Two switchboard sections stand side by side, 20 mm apart. This part closes a section on the side toward its neighbour and lets the common bars through. Places are from the frame's front and the floor, in mm.

- Frame: 998 deep, 2,198 high, with 1.5 covers on rear and roof whose edges should be hidden. It has hardly any cross ties on this side, so the part must brace it.
- Main bars, 1250 A, three phases: 565 to 815 from the front, 2,040 to 2,100 high.
- Earth bar: 50 to 60 from the front, 100 to 140 high. Neutral bar: 130 to 170, 122 to 132 high.
- Live bars need 10 of air.
- M8 coupling bolts at 100 and 898 from the front, each 40 and 2,158 high; two more at 490 / 2,070 and 240 / 125.
- 400 a year, the same for both sections.

A flat sheet welded to the uprights braces the frame as a shear panel and closes the side at once. It is 2 mm DC01, 1,000 × 2,200 mm, so it stands 2 mm past the frame at the rear and top and hides the edges of the 1.5 mm covers.

All three phases share one window of 320 × 101 mm. A steel edge round a single phase would be heated by its field; round all three the fields nearly cancel. The window leaves 16 mm above the bars, 25 mm below and 35 mm at the sides, against the 10 mm needed. A second window of 152 × 60 mm passes earth and neutral, with at least 23 mm round the neutral. Corners are rounded to 5 mm.

Six 9 mm holes take the coupling bolts. With no folds, the sheet has no hand, so the same piece goes on either section. The laser cuts it in one setting, and it is powder-coated after welding.

The part in FreeCAD (millimetres):

```python
"""Side sheet. The side toward the other section, with windows for the bars.

Drawn lying flat: x runs back from the frame's front, y up from the floor.
"""

import FreeCAD as App
import Part
from FreeCAD import Vector

DEPTH = 1000
HEIGHT = 2200
SHEET = 2
POST_WEB = 50
RAIL_WEB = 80
FRAME_D, FRAME_H = DEPTH - SHEET, HEIGHT - SHEET
REAR_Y = FRAME_D - POST_WEB
RAIL_ZS = (RAIL_WEB / 2, FRAME_H - RAIL_WEB / 2)
RAIL_END = 50
RAIL_HOLE = 9
RAIL_END_YS = (POST_WEB + RAIL_END, REAR_Y - RAIL_END)
BUS_WINDOW, EARTH_WINDOW = (530, 2015, 850, 2116), (48, 95, 200, 155)
COLLAR_BOLTS = ((490, 2070), (240, 125))
COUPLING_BOLTS = (*((y, z) for y in RAIL_END_YS for z in RAIL_ZS), *COLLAR_BOLTS)


def windows(boxes, radius, depth=30):
    cutters = []
    for x0, y0, x1, y1 in boxes:
        box = Part.makeBox(x1 - x0, y1 - y0, 2 * depth, Vector(x0, y0, -depth))
        corners = [e for e in box.Edges if e.BoundBox.ZLength > depth]
        cutters.append(box.makeFillet(radius, corners))
    return cutters


def drill(diameter, points, depth=30):
    """Holes that reach depth to both sides of a plane."""
    return [Part.makeCylinder(diameter / 2, 2 * depth, Vector(x, y, -depth)) for x, y in points]


part = Part.makeBox(DEPTH, HEIGHT, SHEET, Vector(0, 0, -SHEET))
part = part.cut(windows([BUS_WINDOW, EARTH_WINDOW], 5))
part = part.cut(drill(RAIL_HOLE, COUPLING_BOLTS))

result = part
Part.show(result)
```
